A lifting pedestal under a welding table has shafts and a screw inside. A fixed sleeve guards the lower part; this one hangs from the moving top and must keep the rest covered at every height.

Heights are from the top of the pedestal's base.
- Top plate, 380 x 366 mm with cut corners: its underside moves between 360 and 547 mm. The sleeve hangs from it by four steel lugs, 34 x 30 x 6 mm, welded inside the sleeve's top edge, two on the left and two on the right. M5 screws through the plate hold them. The lugs are separate parts.
- Fixed sleeve: 336 x 322 mm outside, corner radius 25 mm, top edge at 347 mm. It has low screw heads, 2.2 mm proud, on two sides.
- The two must never touch, nor show a gap that a finger can enter.
- Finger safety: at least 25 mm must stay open between this sleeve and the base at the lowest position.
- Welding spatter, knocks from shoes. 200 a year.

The length follows from the two end positions. At the bottom, 360 - 335 = 25 mm stays open above the base, the least that is safe for fingers. At the top the lower edge rises to 212 mm, still 135 mm below the fixed sleeve's rim, so nothing is bared.

The outside is 346 x 332 mm with 30 mm corners. With 1.5 mm sheet this leaves 3.5 mm to the fixed sleeve all round, corners included, since both radii share their centres. That clears the screw heads and keeps fingers out.

I make it from one laser-cut DC01 sheet, rolled at the four corners and seam welded in the middle of the back. Rolled corners stiffen it against shoes and need no welding at the edges. Two folded halves would have a second seam to dress. Steel takes spatter and powder coat well.

The model, in FreeCAD:

```python
"""Outer sleeve. z = 0 is its lower edge, which stands 25 to 212 mm above the base; its top edge meets the top plate."""

import FreeCAD as App
import Part
from FreeCAD import Vector

SHEET = 1.5
OUTER_SLEEVE = (346, 332, 30, 335)


def slab(w, d, h, r):
    """A rectangle with round corners, extruded upwards."""
    box = Part.makeBox(w, d, h, Vector(-w / 2, -d / 2, 0))
    corners = [e for e in box.Edges if abs(e.CenterOfMass.z - h / 2) < 0.01]
    return box.makeFillet(r, corners)


def sleeve_wall(w, d, r, h, t=SHEET):
    """A sheet rolled at its four corners, with the seam welded at the back."""
    wall = slab(w, d, h, r).cut(slab(w - 2 * t, d - 2 * t, h, r - t))
    return wall.cut(Part.makeBox(0.2, d, h, Vector(-0.1, 0, 0)))


result = sleeve_wall(*OUTER_SLEEVE)
Part.show(result)
```
